A patient's loop handle has a straight plastic tang, 68.6 mm long, 20 mm wide and 16 mm high at the middle, tapering by 1 degree toward both sides, and this upper clamp half presses it into a lower half whose top is level with the tang's centre line. The lower half has M5 threads 23 mm to either side of that line, midway along, and the screws, with washers 10 mm across, come from above. The hand pulls with up to 80 N in any direction on a bar 108 mm above; fingers pass close by, so it may rise no more than 25 mm, and it must go in through the closed loop. It is touched and wiped daily, and 100 are needed a year.

For 100 pieces a year a mould doesn't pay, and the shape has no face that needs cutting, so it is printed in PA12 powder. The nylon is tough and kind to the plastic tang.

It is a disc, 60 mm across and 6 mm thick, with a half sleeve of 40 mm diameter and 68 mm length over the tang. The seat is rectangular, so the loop can't turn. Its roof follows the tang's 1 degree taper and bears all over. It has 0.3 mm of play at each side.

The underside stays 0.6 mm clear of the lower half. So the two M5 screws press on the tang alone.

The pull of 80 N at 108 mm makes 8.6 N m, or about 430 N on one side of the seat. If one screw takes it all, the saddle bends most at the seat's corner, where its wall is 7 mm and the screw 10 mm away. From the 10 mm washer the load has spread to about 10 + 2 × 10 = 30 mm of the sleeve's length there: 430 × 10 / (30 × 7² / 6) = 18 MPa, three eighths of PA12's 48 MPa.

The screws' own tension bends the same corner. At the 5 N m that is usual for M5 it would be about 5 kN, which closes the slit and overloads the nylon. So they are tightened to 0.3 N m only: 0.3 / (0.2 × 0.005) = 300 N each, or 12 MPa. Even if the pull shifts all 600 N to one edge of the tang, 10 mm off its middle, the nearer screw gets 600 × 33 / 46 = 430 N, no more than above. Nylon creeps under a steady load, so the screws are tightened again to 0.3 N m after a day and at each service. So light a tension doesn't keep a plain screw from working loose under daily pulls, and liquid threadlocker can crack the plastic tang. So both screws must have a nylon patch on the thread, and the 0.3 N m comes on top of the torque that it takes to turn them in.

With a sleeve of 36 mm diameter the corner would be too weak for years of use. Its wall would be 5 mm and the screw 11 mm away, so the pull would make 430 × 11 / (32 × 5² / 6) = 35 MPa and the screws' own tension 25 MPa: half of the nylon's strength taken up for good, and three quarters at each hard pull. With 40 mm it is a quarter and three eighths. The washers' seats cut 1.2 mm into the flanks of the thicker sleeve, which still leaves 7 mm of wall.

The sleeve's top is 20 mm above the centre line, within the 25 mm, and a 2 mm radius rounds the disc's upper edge for the fingers. They meet the outer edges at the sleeve's two ends too, which would be sharp without the same 2 mm radius. The small edges round the washers' seats and the outer ones along the underside are broken with abrasive paper after printing.

CAD program (FreeCAD, mm):

```python
"""Clamp saddle. Bears on the tang alone: a slit stays open between it and the foot, and two screws draw it down."""

import math
import FreeCAD as App
import Part
from FreeCAD import Vector

SADDLE_D = 60
SADDLE_T = 6
SADDLE_SLEEVE = 40  # leaves 7 mm of wall at the seat's corner
CLAMP_L, CLAMP_EDGE, CLAMP_SLIT, CLAMP_SCREWS, CLAMP_PLAY = 68, 2, 0.6, 46, 0.3
CLAMP_WASHER = (5.3, 10, 1)
TANG_W = 20
TANG_H = 16
GRIP_DRAFT = 1
CLEARANCE = {2.5: 2.9, 3: 3.4, 4: 4.5, 5: 5.5, 6: 6.6, 10: 11}

ORIGIN, Z = Vector(0, 0, 0), Vector(0, 0, 1)
TOP = CLAMP_SLIT + SADDLE_T


def around(shape, count):
    """Copies of a shape, evenly spaced about z."""
    return [shape.rotated(ORIGIN, Z, 360 * k / count) for k in range(count)]


# A disc and the sleeve that lies along y, less the seat of the tang; the loop's centre line is z = 0.
disc = Part.makeCylinder(SADDLE_D / 2, SADDLE_T, Vector(0, 0, CLAMP_SLIT))
disc = disc.makeFillet(CLAMP_EDGE, [e for e in disc.Edges if e.CenterOfMass.z > TOP - 0.01])
disc = disc.rotated(ORIGIN, Z, 90)  # the seam lies inside the sleeve

# Fingers meet the sleeve's ends as well as the disc's edge
sleeve = Part.makeCylinder(SADDLE_SLEEVE / 2, CLAMP_L, Vector(0, CLAMP_L / 2, 0), Vector(0, -1, 0))
sleeve = sleeve.makeFillet(CLAMP_EDGE, [e for e in sleeve.Edges if isinstance(e.Curve, Part.Circle)])

# Room for the screws' washers in the sleeve's flanks
head = Part.makeCylinder((CLAMP_WASHER[1] + 0.6) / 2, SADDLE_SLEEVE / 2, Vector(CLAMP_SCREWS / 2, 0, TOP))
sleeve = sleeve.cut(around(head, 2))

body = disc.fuse(sleeve).removeSplitter()

# The seat's floor follows the tang's draft, so that it bears all over.
half, high = TANG_W / 2 + CLAMP_PLAY, TANG_H / 2
edge = high - half * math.tan(math.radians(GRIP_DRAFT))
profile = [(0, -high), (half, -edge), (half, edge), (0, high), (-half, edge), (-half, -edge), (0, -high)]
seat = Part.Face(Part.makePolygon([Vector(x, -CLAMP_L, z) for x, z in profile]))
body = body.cut(seat.extrude(Vector(0, 2 * CLAMP_L, 0)))

# Nothing stays below the slit
below = Part.makeBox(2 * SADDLE_D, 2 * CLAMP_L, SADDLE_SLEEVE, Vector(-SADDLE_D, -CLAMP_L, CLAMP_SLIT - SADDLE_SLEEVE))
body = body.cut(below)

hole = Part.makeCylinder(CLEARANCE[5] / 2, SADDLE_T + 2, Vector(CLAMP_SCREWS / 2, 0, CLAMP_SLIT - 1))
saddle = body.cut(around(hole, 2))

result = saddle.removeSplitter()
Part.show(result)
```
